- Runs on smooth concrete and over door strips under a furniture dolly; four to a dolly, 400,000 a year.
- Datum: the wheel's centre, on its axle.
- The fork's legs are 37 mm apart inside. Above, the caster's nearest fixed part is 40.6 mm from the axle.
- Two flanged bushes press in from the ends: 13 mm across under the flange, narrowing inward by half a degree a side, 15 mm long. Their flanges are 18 mm across and 1.5 mm thick. Over both flanges the hub must measure 36 mm.
- Load: 1,113 N parked, up to 2,225 N on an uneven floor; 613 N at walking pace.
- The wheel also pivots on the spot under load.
- Low rolling effort matters more than cushioning.

Rolling effort asks for a large, hard wheel. At 75 mm it keeps 3 mm from the caster above, and rubber of about 75 Shore D flattens little. The tread is 31 mm wide, which leaves 3 mm to each leg. It is crowned, with shoulders rounded to 5 mm, so that it pivots on a narrow contact.

The wheel is cured in a two-part mould that parts round the middle of the tread. Recesses 11 mm deep on both sides leave a 9 mm web, which saves rubber and curing time; their walls have 8 degrees of draft.

The hub is 33 mm long, which gives 36 mm over the flanges. Its bore is 12.9 mm at the mouth, with the same half-degree taper as the bushes. That is only 0.1 mm tight, because hard rubber splits if stretched much, and 5.5 mm of wall stands round it.

CAD program (CadQuery, mm):

```python
"""Wheel. Crowned wheel of hard rubber with recessed sides, about z; the mould parts at z = 0."""

import math
import cadquery as cq

SHEET = 2.5
FORK_W = 42
WHEEL_D, WHEEL_W = 75, 31
TREAD_DROP, SHOULDER_R = 3.5, 5
MOULD_LINE_W, MOULD_LINE_H = 0.8, 0.2
RIM_D, LIP_R = 53, 1  # the mouth of the recess
HUB_D, WEB_T, WHEEL_DRAFT, WEB_R = 24, 9, 8, 3  # the web is the floor of the recess
SLEEVE_L = FORK_W - 2 * SHEET
BUSH_D = 13
BORE_D = BUSH_D - 0.1  # a light press fit, as hard rubber bears; the legs keep the bushes in
WHEEL_FLOAT = 1  # between bushes and legs
BORE_SLOPE = math.tan(math.radians(0.5))  # draft of the bush and of its seat
FLANGE_T = 1.5
HUB_L = SLEEVE_L - WHEEL_FLOAT - 2 * FLANGE_T

r, side, web, slope = WHEEL_D / 2, WHEEL_W / 2, WEB_T / 2, math.tan(math.radians(WHEEL_DRAFT))
shoulder, rim, hub_end, mouth = (r - TREAD_DROP, side), (RIM_D / 2, side), (HUB_D / 2, HUB_L / 2), (BORE_D / 2, HUB_L / 2)
roots = [(RIM_D / 2 - (side - web) * slope, web), (HUB_D / 2 + (HUB_L / 2 - web) * slope, web)]
mould_line = (r - MOULD_LINE_H, MOULD_LINE_W / 2)

points = [shoulder, rim, *roots, hub_end, mouth, (BORE_D / 2 - HUB_L / 2 * BORE_SLOPE, 0), (r, 0), mould_line]
sides = cq.Wire.makePolygon([cq.Vector(*p) for p in points])
tread = cq.Edge.makeTangentArc(cq.Vector(*mould_line), cq.Vector(-0.03, 1), cq.Vector(*shoulder))
half = cq.Sketch().face(cq.Wire.assembleEdges([*sides.Edges(), tread]))
for corners, radius in (([shoulder], SHOULDER_R), (roots, WEB_R), ([rim, hub_end, mouth], LIP_R)):
    for x, z in corners:
        half = half.reset().vertices(cq.selectors.NearestToPointSelector((x, z, 0))).fillet(radius)
half = half.reset()

wheel = (
    cq.Workplane("XZ")
    .placeSketch(half)
    .revolve(360, (0, 0, 0), (0, 1, 0))
    .mirror("XY", union=True)
)

result = wheel
```
